Five lines from a machine have to meet five lines of a tool at the back of its mounting plate: four for air at 6.9 bar and one for vacuum at -0.6 bar. They mustn't mix. The tool's tubes come down from above, parallel to the plate; the machine's tubes come from behind, square to it.

All connections are M5 push-in fittings with 3.5 mm threads. Those for 4 mm tube are 8 mm across and those for the 6 mm vacuum tube 10 mm, and the vacuum line may be at any of the five places. The plate has two M3 threads, 5.3 mm deep and 34.5 mm apart on a level line. Between the machine's arm on one side and an electrical junction on the other there is 60 mm of width, centred on the threads.

Fitters must be able to take it off with the fittings in place. 20 a year, indoors.

Each line turns one corner, so each passage is two drilled holes that meet: one from the top, one from the back. Nothing needs plugging.

A pitch of 11.5 mm leaves 2.5 mm between the 10 mm vacuum fitting and an 8 mm neighbour, so the vacuum line can go anywhere. The block is 58 mm long. The top ports stand 6 mm off the plate, so a 10 mm fitting clears it by 1 mm. The rear ports are 9 mm below the top.

The mounting screws sit 9.5 mm lower still, between the lines of fittings, where a driver reaches their heads with everything connected. That makes the block 23 mm high. At 15 mm thick, with heads sunk 3.5 mm, M3 x 16 screws enter the plate by 4.5 mm. It is milled from 6061-T6 bar, tumbled and anodised.

The model, in FreeCAD:

```python
"""Port block. On the plate at z = 0, top on y = 0, y down. Five separate passages, from the tool's tubes on top to the host's at the back."""

import math
import FreeCAD as App
import Part
from FreeCAD import Vector

PITCH = {2: 0.4, 2.5: 0.45, 3: 0.5, 4: 0.7, 5: 0.8, 6: 1.0, 8: 1.0}  # coarse, but for M8 x 1
CLEAR = {2.5: 2.9, 3: 3.4, 4: 4.5}
HEAD_BORE = {3: (6.2, 3.5), 4: (7.6, 4.5)}  # counterbores for ISO 4762 heads: diameter, depth
DRILL_POINT = 140
SHORT_PORT_THREAD = 4.7
PORT_BLOCK_L = 58
PORT_BLOCK_H = 23
CONNECTOR_T = 15
PORT_PITCH, PORT_STAND, PORT_DROP, PORT_OVERRUN = 11.5, 6, 9, 2.5
PORT_SCREW_X, CONNECTOR_SCREW_DROP = 1.5 * PORT_PITCH, 18.5
Y = Vector(0, 1, 0)
Z = Vector(0, 0, 1)


def point_length(d):
    return d / 2 / math.tan(math.radians(DRILL_POINT / 2))


def blind_hole(shape, places, out, d, depth):
    """Drilled holes with their points, at places on a face, with out pointing out of it."""
    holes = []
    for at in places:
        tip = Part.makeCone(0, d / 2, point_length(d), at - out * (depth + point_length(d)), out)
        holes.append(Part.makeCylinder(d / 2, depth, at - out * depth, out).fuse(tip))
    return shape.cut(holes).removeSplitter()


def bore(shape, places, out, d, depth):
    holes = [Part.makeCylinder(d / 2, depth, at - out * depth, out) for at in places]
    return shape.cut(holes).removeSplitter()


def tapped_hole(shape, places, out, size, thread, drilled):
    shape = blind_hole(shape, places, out, size - PITCH[size], drilled)
    return bore(shape, places, out, size, thread)


def screw_hole(shape, places, out, size, through):
    shape = bore(shape, places, out, CLEAR[size], through)
    return bore(shape, places, out, *HEAD_BORE[size])


PORT_ROW = [PORT_PITCH * k for k in range(-2, 3)]
PORT_SCREWS = [(s * PORT_SCREW_X, CONNECTOR_SCREW_DROP) for s in (-1, 1)]

block = Part.makeBox(PORT_BLOCK_L, PORT_BLOCK_H, CONNECTOR_T, Vector(-PORT_BLOCK_L / 2, 0, 0))
block = tapped_hole(block, [Vector(x, 0, PORT_STAND) for x in PORT_ROW], -Y,
                    5, SHORT_PORT_THREAD, PORT_DROP)
block = tapped_hole(block, [Vector(x, PORT_DROP, CONNECTOR_T) for x in PORT_ROW], Z,
                    5, SHORT_PORT_THREAD, CONNECTOR_T - PORT_STAND + PORT_OVERRUN)
block = screw_hole(block, [Vector(x, y, CONNECTOR_T) for x, y in PORT_SCREWS], Z, 3, CONNECTOR_T)

result = block
Part.show(result)
```
